The last axis of a palletizing robot has a servo above and a reducer below, and both hang in the floor of the wrist. One part has to join the three and keep them in line. Heights are from the wrist's lower face, positive upward.

- Wrist: 145 mm bore, twelve M8 threads on a 175 mm circle. Long screws come up from below through the reducer's 190 mm flange.
- Reducer: flange face at −24; a 160 mm pilot with an O-ring stands 9 mm above it.
- Servo: mounting face at +6, 95 mm pilot 4 mm high, four M8 screws from above on a 115 mm circle.
- The 30 mm input gear passes through. A 30 × 45 × 8 seal must keep grease out of the servo.
- Fresh grease must be fed in from outside, with everything assembled.
- Output torque up to 930 N m, reversing; load below 130 kg.
- 200 a year.

All the pilots share one axis, so I turn the adapter from a 190 mm disc. Servo, seal and reducer then line up within turning accuracy. The part is only squeezed between two flanges, so 6061-T6 is strong enough and saves weight at the end of the arm.

The disc is 24 mm thick, with a 6 mm spigot that centres in the wrist. From below, a 160 mm recess, 10 mm deep, takes the reducer's pilot with 1 mm to spare. From above, a 95 mm recess takes the servo's. Between them a 45 mm bore holds the seal.

Twelve 9 mm holes let the long screws pass. At about 15 kN each, friction holds 12 × 15,000 × 0.12 × 0.0875 = 1,890 N m, twice the peak. The servo's M8 threads are 15 mm deep and blind, so no grease creeps up them.

Grease enters through an M6 port in the rim and drops through a 4 mm hole above the reducer.

CAD program (OpenSCAD, mm):

```openscad
// J4 adapter.

$fn = 96;

eps = 0.01;
LEAD = 0.8;  // lead-in chamfers
REGISTER = 0.16;  // play of the spigot in the wrist's bore, which is milled
PITCH_M6 = 1;
PITCH_M8 = 1.25;
CLEAR_M8 = 9;

SMALL_PILOT = 95;
SMALL_SCREW = 8;
SMALL_SCREWS_D = 115;
J4_ADAPTER_T = 24;
J4_SPIGOT = 145;
J4_SPIGOT_L = 6;
J4_D = 190;
J4_PILOT = 160;
J4_SCREWS_D = 175;
BORE = 45;
PILOT_FLOOR = -14;
SEAT_FLOOR = 1;

PORT_THREAD = 1.5;  // a grease port is tapped so many diameters deep, and drilled on
PORT_Z = -7;


module circle_of(d, count, start = 0) {
    for (k = [0 : count - 1])
        rotate([0, 0, start + 360 * k / count])
            translate([d / 2, 0, 0])
                children();
}

// The holes go down from z = 0.
module drill(d, depth) {
    translate([0, 0, -depth])
        cylinder(d = d, h = depth + eps);
}

module tap(d, pitch, depth) {
    r = d / 2;
    core = r - pitch / 2;
    floor_z = -depth - 2 * pitch;
    rotate_extrude()
        polygon([
            [0, eps], [r, eps], [r, -depth], [core, -depth],
            [core, floor_z], [0, floor_z - core * tan(20)]
        ]);
}

module port(d, pitch, depth) {
    r = d / 2;
    core = r - pitch / 2;
    end = -PORT_THREAD * d;
    rotate_extrude()
        polygon([
            [0, eps], [r, eps], [r, end], [core, end],
            [core, -depth], [0, -depth - 0.6 * core]
        ]);
}

// A turned profile; every outer corner has a lead-in.
module J4_adapter_blank() {
    r = J4_D / 2;
    spigot = (J4_SPIGOT - REGISTER) / 2;
    pilot = J4_PILOT / 2;
    bore = BORE / 2;
    seat = SMALL_PILOT / 2;
    rotate_extrude($fn = 384)
        polygon([
            // outside
            [r - LEAD, -J4_ADAPTER_T],
            [r, -J4_ADAPTER_T + LEAD],
            [r, -LEAD],
            [r - LEAD, 0],
            [spigot, 0],
            [spigot, J4_SPIGOT_L - LEAD],
            [spigot - LEAD, J4_SPIGOT_L],
            // inside
            [seat + LEAD, J4_SPIGOT_L],
            [seat, J4_SPIGOT_L - LEAD],
            [seat, SEAT_FLOOR],
            [bore + LEAD, SEAT_FLOOR],
            [bore, SEAT_FLOOR - LEAD],
            [bore, PILOT_FLOOR + LEAD],
            [bore + LEAD, PILOT_FLOOR],
            [pilot, PILOT_FLOOR],
            [pilot, -J4_ADAPTER_T + LEAD],
            [pilot + LEAD, -J4_ADAPTER_T]
        ]);
}

difference() {
    J4_adapter_blank();

    circle_of(J4_SCREWS_D, 12, 15)
        drill(CLEAR_M8, J4_ADAPTER_T + 1);

    translate([0, 0, J4_SPIGOT_L])
        circle_of(SMALL_SCREWS_D, 4, 45)
            tap(SMALL_SCREW, PITCH_M8, 15);

    // grease goes in above the reducer
    translate([0, J4_D / 2, PORT_Z])
        rotate([-90, 0, 0])
            port(6, PITCH_M6, 45);
    translate([0, 54, PILOT_FLOOR])
        rotate([180, 0, 0])
            drill(4, 7);
}
```
